- Under a drone's cage, this part holds a payload that is slid in by hand from behind.
- Datum: the cage floor's underside; y rearward, z up.
- The floor is 2.28 mm sheet, with 4 mm blind rivets at y -58, 0 and 58. Their set tails reach down to z -6.
- The payload has a flat foot, 54 mm wide, 8 mm thick and 134 mm long, on a neck 42 mm wide.
- A rubber-covered 5 mm spring pin across the part, at y -78, stops the foot.
- Behind the foot, at y 64, the crew pushes a 5 mm ball lock pin across. Both pins lie at z -11.
- A front wall stands at y -98; the part must end short of it.
- Worst load: 10 kg of payload in a hard landing, about 800 N downward on the foot.
- Grit and rain. Two to an aircraft, 600 a year.

The foot needs the same slot along its whole path, and that is an extrusion: 6063-T6, sawn to 166 mm, drilled and anodised.

The profile is 58 mm wide and 17 deep, with a 2 mm web against the floor and 1.4 mm walls. Inside it is 55.2 mm wide. Two lips leave a 44 mm slot for the neck. The web is the weak spot: 400 N on each side, 28 mm from the rivets, bend it to about 125 MPa over the foot's 134 mm, and to more at the rivets, so it needs a load test.

Rivet tails in the foot's path would jam it. A ledge on each wall, with its underside at z -6.6, therefore keeps the foot 0.6 mm below them. Between ledge and lip 9 mm stay free for the 8 mm foot, so a little grit does no harm.

The stop pin's hole is 5 mm, which grips the spring pin. The lock pin's is 5.1 mm, for a hand fit, 6 mm from the open end. Both pass through both walls, so the pins work in double shear.

The part in CadQuery (millimetres):

```python
"""Payload rail. Its length lies along x here, which is the brief's y."""

import cadquery as cq

RIVET_HOLE = {3.2: 3.3, 4: 4.2}
LEG_PIN_HOLE = 5.1
RAIL_Y = (-96, 70)
RAIL_HOLES = (-58, 0, 58)
STOP_Y = -78
STOP_PIN = (5, 60)
RAIL_W, RAIL_H, RAIL_WEB, RAIL_WALL, RAIL_LIP = 58, 17, 2, 1.4, 7
RAIL_LEDGE = (4, 5.4, 6.6)  # reach, top and underside: the foot runs under it, clear of the rivets' tails
RAIL_PIN_Z = -11
RAIL_PIN_EDGE = 6


def both_sides(half):
    """An outline from its +x half, which runs toward +y."""
    return [*half, *[(-x, y) for x, y in reversed(half)]]


RAIL_INSIDE = RAIL_W / 2 - RAIL_WALL
RAIL_HALF = [(RAIL_INSIDE, -RAIL_WEB), (RAIL_INSIDE, -RAIL_LEDGE[1]), (RAIL_INSIDE - RAIL_LEDGE[0], -RAIL_LEDGE[1]), (RAIL_INSIDE - RAIL_LEDGE[0], -RAIL_LEDGE[2]), (RAIL_INSIDE, -RAIL_LEDGE[2]),
             (RAIL_INSIDE, RAIL_WALL - RAIL_H), (RAIL_W / 2 - RAIL_LIP, RAIL_WALL - RAIL_H), (RAIL_W / 2 - RAIL_LIP, -RAIL_H), (RAIL_W / 2 - 1, -RAIL_H), (RAIL_W / 2, 1 - RAIL_H), (RAIL_W / 2, 0)]
RAIL_DRILLING, STOP_HOLE = [(x, 0, RIVET_HOLE[4]) for x in RAIL_HOLES], (STOP_Y, STOP_PIN[0])
OUTER_RAIL = (*RAIL_Y, RAIL_DRILLING, [(RAIL_Y[1] - RAIL_PIN_EDGE, LEG_PIN_HOLE), STOP_HOLE])


def rail(start, end, holes, pins):
    """The slotted profile that a payload's foot slides into, along x."""
    profile = (
        cq.Workplane("YZ", origin=(start, 0, 0))
        .polyline(both_sides(RAIL_HALF))
        .close()
        .extrude(end - start)
    )
    for x, y, d in holes:
        profile = profile.cut(cq.Workplane("XY").moveTo(x, y).circle(d / 2).extrude(5, both=True))
    for x, d in pins:
        profile = profile.cut(cq.Workplane("XZ").moveTo(x, RAIL_PIN_Z).circle(d / 2).extrude(RAIL_W, both=True))
    return profile


result = rail(*OUTER_RAIL)
```
